- Seals a round end plate on the tubular elbow of a welding robot.
- Both faces are flat: the elbow's is machined aluminium, 140 mm outside with an 88 mm opening; the plate is a painted disc of 128 mm, 4 mm thick.
- Everything is centred on the tube's axis.
- Six M4 screws on a 112 mm circle, first at 30° from horizontal, then every 60°.
- A turning hose runs through the opening, and nothing may hang into it.
- The closed joint may be up to 1 mm thick.
- No pressure; clamped by the screws only.
- Must keep out grinding dust and splashes (IP54) and stand traces of grease.
- The plate is taken off when leads are replaced.
- Yearly need: 300.

Six screws on one circle suit a plain ring. The ring is made wide enough to hold the holes within it, so it needs no separate eyes and has no narrow necks to tear when the plate comes off.

Outside it measures 127.6 mm, just within the plate's edge. Inside it is 95.6 mm, which keeps it 3.8 mm back from the opening, so that squeezed rubber cannot hang into it. The 16 mm band leaves 5.5 mm of rubber outside each 4.5 mm hole and 6 mm inside, so it seals on both sides of the screws.

The material is 1 mm NBR sheet, which stands grease. Solid rubber gives way only by bulging at its edges, and a band 16 mm wide and 1 mm thick hardly can: six M4 screws at about 2.5 kN each press it with 2.7 MPa, which closes it by a few hundredths of a millimetre. The joint is thus about as thick as its sheet, and sheet sold as 1 mm can be 0.2 mm over, which would miss the 1 mm allowed: each sheet must be gauged before it is cut, and only those of 1 mm or less used. The screws must not be forced to close it further. Laser cutting suits the volume: a punching tool would not pay for itself on 300 rings a year.

CAD program (build123d, mm):

```python
"""Rear gasket."""

import math
from typing import NamedTuple
from build123d import *

UP = (0, 0, 1)
PITCH = {3: 0.5, 4: 0.7, 5: 0.8, 6: 1, 8: 1.25, 10: 1.5, 12: 1.75, 16: 2}
CLEARANCE = {3: 3.4, 4: 4.5, 5: 5.5, 6: 6.6, 8: 9, 10: 11, 12: 13.5, 16: 18}


def polar(r, angle):
    return r * math.cos(math.radians(angle)), r * math.sin(math.radians(angle))


def circle(n, pcd, start=0):
    return tuple(polar(pcd / 2, start + 360 * k / n) for k in range(n))


class Bolts(NamedTuple):
    """A set of screws on a joint face: where, which thread, how long, and how thick is what they clamp."""
    spots: tuple
    m: int
    length: float
    grip: float

    @property
    def depth(self):
        return math.ceil(self.length - self.grip + 2 * PITCH[self.m])

    def heads(self, face):
        return [face.location * Pos(u, v, self.grip) for u, v in self.spots]

    def threads(self, face):
        return [thread(self.m, face.from_local_coords((u, v, 0)), face.from_local_coords((u, v, -self.depth))) for u, v in self.spots]


def thread(d, start, end, pitch=None, male=False):
    return {"male": male, "d": d, "pitch": pitch or PITCH[d], "from": list(start), "to": list(end)}


GASKET_T, GASKET_GAP = 1, 0.8  # as cut, and as reckoned in the screws' grip
REAR_PLATE = (128, 4)
REAR_BOLTS = Bolts(circle(6, 112, 30), 4, 12, 4 + GASKET_GAP)


def spans(circles, inset=0):
    """For circles (u, v, r) taken anticlockwise, r < 0 in a hollow: where the taut outline round them meets, tops and leaves each."""
    circles = [(u, v, r - inset) for u, v, r in circles]
    normals = [math.atan2(b[1] - a[1], b[0] - a[0]) - math.acos((a[2] - b[2]) / math.dist(a[:2], b[:2])) for a, b in zip(circles, circles[1:] + circles[:1])]
    out = []
    for k, (u, v, r) in enumerate(circles):
        way = math.copysign(1, r)
        sweep = way * ((way * (normals[k] - normals[k - 1])) % math.tau)
        out.append([(u + r * math.cos(normals[k - 1] + f * sweep), v + r * math.sin(normals[k - 1] + f * sweep)) for f in (0, 0.5, 1)])
    return out


def contour(circles, inset=0):
    if len(circles) == 1:
        return Wire.make_circle(circles[0][2] - inset, Plane((*circles[0][:2], 0)))
    arcs = spans(circles, inset)
    return Wire([e for a, b in zip(arcs, arcs[1:] + arcs[:1]) for e in (Edge.make_three_point_arc(*a), Edge.make_line(a[2], b[0]))])


circles = ((0, 0, REAR_PLATE[0] / 2),)
inset = 0.2
land = 16
bolts = REAR_BOLTS

with BuildPart() as piece:
    with BuildSketch():
        add(Face(contour(circles, inset), [contour(circles, inset + land)]))
        with Locations(*bolts.spots):
            Circle(7)
        add(Face(contour(circles, inset)), mode=Mode.INTERSECT)
        with Locations(*bolts.spots):
            Circle(CLEARANCE[bolts.m] / 2, mode=Mode.SUBTRACT)
    extrude(amount=GASKET_T, dir=UP)

result = piece.part
```
